- A flooded robot hull has a bolted hatch lid that must keep sludge out. This part gives the lid a hard seat beside its rubber seal. 40 a year.
- Datum: the hatch's centre. The opening in the 10 mm steel frame below is 650 x 436 mm, with 12 mm corners. This part is welded onto that frame.
- The seal is a rubber strip 8 mm wide and 2.5 mm thick, stuck on the frame from 1 mm outside the opening. It wants about 20% squeeze.
- The lid above is 5 mm plate, 730 x 516 mm, with 8 mm corners.
- M8 bolts pass through into the frame: nine along each long side at 77 mm pitch, 238 mm from the centre line; seven at each end, 346 mm out, at 0, ±70, ±140 and ±214 mm.
- Lifting lugs are bolted on top near the corners, each pulling up to 1.8 kN.

Bolting the lid straight onto rubber leaves the squeeze to whoever holds the spanner, and the lugs would rock on a soft seat. A steel rim outside the strip settles both. It is 2 mm thick, so the 2.5 mm strip is squeezed by 0.5 mm, or 20%, when the lid touches metal.

The rim follows the lid's outline and is 28 mm wide along each side. Its opening is 674 x 460 mm, 12 mm outside the hatch all round. The strip ends at 9 mm, which leaves 3 mm for the rubber to spread. All 32 bolts pass through 9 mm clearance holes in the rim, so the clamping force goes through steel.

It is one laser-cut piece of 304 sheet. Having no joints, it has no steps for sludge to creep under.

CAD program (CadQuery, mm):

```python
"""Lid land."""

import cadquery as cq

CLEAR = {5: 5.5, 6: 6.6, 8: 9, 10: 11, 12: 13.5, 20: 22}
SIDES = (-1, 1)  # the two long sides in y, the two ends in x
LID = (730, 516)
HATCH = (650, 436)
HATCH_CORNER = 12
LAND_T, LAND_OUT = 2, 12  # the bolts and the lugs' feet bear on this steel rim outside the strip
LID_PITCH, LID_ROW, LID_END, LID_END_YS = 77, 238, 346, (-214, -140, -70, 0, 70, 140, 214)
LID_BOLTS = [(k * LID_PITCH, s * LID_ROW) for s in SIDES for k in range(-4, 5)] + [(s * LID_END, y) for s in SIDES for y in LID_END_YS]


def round_hatch(out):
    """The outline that runs so far outside the hatch."""
    return cq.Sketch().rect(HATCH[0] + 2 * out, HATCH[1] + 2 * out).vertices().fillet(HATCH_CORNER + out).reset()


def make_lid_land():
    opening = cq.Workplane("XY").placeSketch(round_hatch(LAND_OUT)).extrude(LAND_T)
    return (
        cq.Workplane("XY")
        .box(*LID, LAND_T, centered=(True, True, False))
        .edges("|Z")
        .fillet(8)
        .faces(">Z")
        .workplane(origin=(0, 0, LAND_T))
        .pushPoints(LID_BOLTS)
        .hole(CLEAR[8])
        .cut(opening)
    )


result = make_lid_land()
```
